Beside the motor of a vacuum pump hangs a run capacitor of 80 g, 35 mm in diameter and 71 mm long, and it needs a support from a 20 × 20 mm pad on top of the motor, 1,500 a year. From the centre of the pad's face, with two M4 threads 5 mm inboard and 5 mm outboard, the capacitor's axis runs parallel to the motor 46 mm outboard and 18 mm below; its base lies 15 mm forward, with the body to the rear and an M8 stud, 12 mm long, pointing forward for a nut 6.8 mm high. The motor's fins reach 10 mm outboard and up to 10 mm below the pad face, a terminal box stands 13 mm inboard, a cable gland passes about 8 mm above the pad, and the motor shakes all this at 1,400 rpm on a bench that gets splashed.

The capacitor is light: 0.8 N acting 36 mm beyond the pad gives 29 N·mm, and a strip 20 mm wide and 3 mm thick sees 29/(20 × 3²/6) = 1 N/mm². The shape follows from getting round the motor and leaving room for the nut.

A flat strip lies on the pad, under the cable gland, and runs outboard over the capacitor. Its front edge bends down into an ear that takes the stud. The bend starts 5 mm outboard of the fins, so the ear hangs clear of them. The 3 mm sheet and the 6.8 mm nut use 9.8 mm of the 12 mm stud, which leaves room for a spring washer.

Mild steel S235 folds cold at a 3 mm inside radius. Laser cutting and one bend need no special tool, and paint protects the steel from splashes. Inboard of the bend the strip's edge steps back 2 mm, so the fold ends in free air. The stud's slot, 8.5 mm wide, stays over 5 mm from the bend, which would otherwise distort it.

The model, in CadQuery:

```python
"""Near bracket.

x points to the rear from the ear's front face, y is measured from the motor's centreline, with outboard at -y, and z points up from the pad's face.
The centre of the pad's face is at (18, -52, 0).
"""

import math

import cadquery as cq

CLEAR = {3: 3.4, 4: 4.5, 5: 5.5, 6: 6.6}
CAP_Y = 98
CAP_DROP = 18
BRACKET_T, BRACKET_R, BRACKET_W = 3, 3, 28
BRACKET_IN, BRACKET_FLANGE = 42, (67, 92)
BRACKET_SCREWS = [(18, 47), (18, 57)]

s = -1

bend, (inner, outer) = BRACKET_T + BRACKET_R, BRACKET_FLANGE

# The strip as seen from above (x, y), up to the bend.
strip = (
    cq.Workplane("XY")
    .polyline([(x, s * y) for x, y in [(bend, outer), (bend, inner), (bend + 2, inner), (bend + 2, BRACKET_IN), (BRACKET_W, BRACKET_IN), (BRACKET_W, outer)]])
    .close()
    .extrude(BRACKET_T)
    .edges("|Z and (>X or >Y)")
    .fillet(2)
    .faces(">Z")
    .workplane(origin=(0, 0, 0))
    .pushPoints([(x, s * y) for x, y in BRACKET_SCREWS])
    .hole(CLEAR[4])
)

# The ear as seen from behind (y, z), up to the bend.
ear = (
    cq.Workplane("YZ")
    .polyline([(s * y, z) for y, z in [(outer, -BRACKET_R), (inner, -BRACKET_R), (inner, -9), (CAP_Y - 7, -CAP_DROP - 14), (CAP_Y + 14, -CAP_DROP - 14), (CAP_Y + 14, 4 - CAP_DROP), (outer, -5)]])
    .close()
    .extrude(BRACKET_T)
    .edges("|X")
    .filter(lambda e: e.Center().z < -6)
    .fillet(8)
)
slot = (
    cq.Workplane("YZ", origin=(0, s * (CAP_Y - 3), 2.5 - CAP_DROP))
    .slot2D(2 * math.hypot(3, 2.5) + 8.5, 8.5, math.degrees(math.atan2(2.5, -s * 3)))
    .extrude(BRACKET_T)
)
ear = ear.cut(slot)

# The quarter bend that joins them.
c = math.sqrt(0.5)
corner = (
    cq.Workplane("XZ", origin=(bend, s * (inner + outer) / 2, -BRACKET_R))
    .moveTo(-bend, 0)
    .threePointArc((-bend * c, bend * c), (0, bend))
    .lineTo(0, BRACKET_R)
    .threePointArc((-BRACKET_R * c, BRACKET_R * c), (-BRACKET_R, 0))
    .close()
    .extrude((outer - inner) / 2, both=True)
)

result = strip.union(corner).union(ear)
```
